A conveyor leg needs a top piece to tie it to the cross member above. There are two legs per machine, so 24 a year.

Measure y from the leg's front face and x from its middle. The leg is a square steel tube, 80 × 80 × 4 mm with 8 mm outer corners, so it covers y = 0 to 80. The aluminium cross member lies flat on your piece, 80 mm deep and running along x well past the leg on both sides. Its underside has T-slots for M8 nuts at y = 20 and y = 60. Another plate already holds the member at y = 0, so use the slot at 60.

Someone shoving the conveyor lengthwise puts up to 120 N m between leg and member. Screws must be reachable from below with the leg standing. Painted with the leg.

The front is held already, so this piece has to stop the rear from lifting. At y = 60 the moment becomes 120 / 0.06 = 2 kN, or 1 kN in each of two M8 screws.

The leg is a closed tube, so the screws can't sit over it. I put them on two ears at x = ±55. A 15 mm washer there clears the tube's side by 7.5 mm, and a key comes straight up beside the leg.

Each ear is 26 mm wide with a round end. At the leg's side it is bent by 1 kN × 15 mm; on a section 26 × 8 mm that is 54 MPa, well inside what S235 takes. So the plate is 8 mm thick.

Its main square matches the tube, with the same 8 mm corners, and is welded to it. One flat laser-cut plate does it all, with 9 mm holes for the M8.

The part in FreeCAD (millimetres):

```python
"""Stand cap. y runs from the leg's front face, x from its middle; the underside, on the tube's end, is z = 0."""

import FreeCAD as App
import Part
from FreeCAD import Vector

TUBE_R = 8
CROSS_Z = 812
CROSS_W = 80
CROSS_PITCH = 40
STAND = 80
STAND_BOLTS = [(-55, CROSS_Z), (55, CROSS_Z)]
STAND_CAP_T, STAND_EAR_W, STAND_EAR_Y = 8, 26, (CROSS_W + CROSS_PITCH) / 2  # the post's cap is screwed to the cross member's rear slot
CLEAR = {3: 3.4, 4: 4.5, 5: 5.5, 6: 6.6, 8: 9, 10: 11}
STAND_EARS = [(x, STAND_EAR_Y) for x, _ in STAND_BOLTS]

cap = Part.makeBox(STAND, STAND, STAND_CAP_T, Vector(-STAND / 2, 0, 0))
cap = cap.makeFillet(TUBE_R, [e for e in cap.Edges if e.BoundBox.ZLength > STAND_CAP_T / 2])

# both ears are the ends of one slot across the cap
(x0, y), (x1, _) = STAND_EARS
r = STAND_EAR_W / 2
a, b = Vector(x0, y - r, 0), Vector(x1, y - r, 0)
c, d = Vector(x1, y + r, 0), Vector(x0, y + r, 0)
slot = Part.Wire([
    Part.LineSegment(a, b).toShape(),
    Part.Arc(b, Vector(x1 + r, y, 0), c).toShape(),
    Part.LineSegment(c, d).toShape(),
    Part.Arc(d, Vector(x0 - r, y, 0), a).toShape(),
])
ears = Part.Face(slot).extrude(Vector(0, 0, STAND_CAP_T))
cap = cap.fuse(ears).removeSplitter()

for x, y in STAND_EARS:
    cap = cap.cut(Part.makeCylinder(CLEAR[8] / 2, STAND_CAP_T + 2, Vector(x, y, -1)))

result = cap
Part.show(result)
```
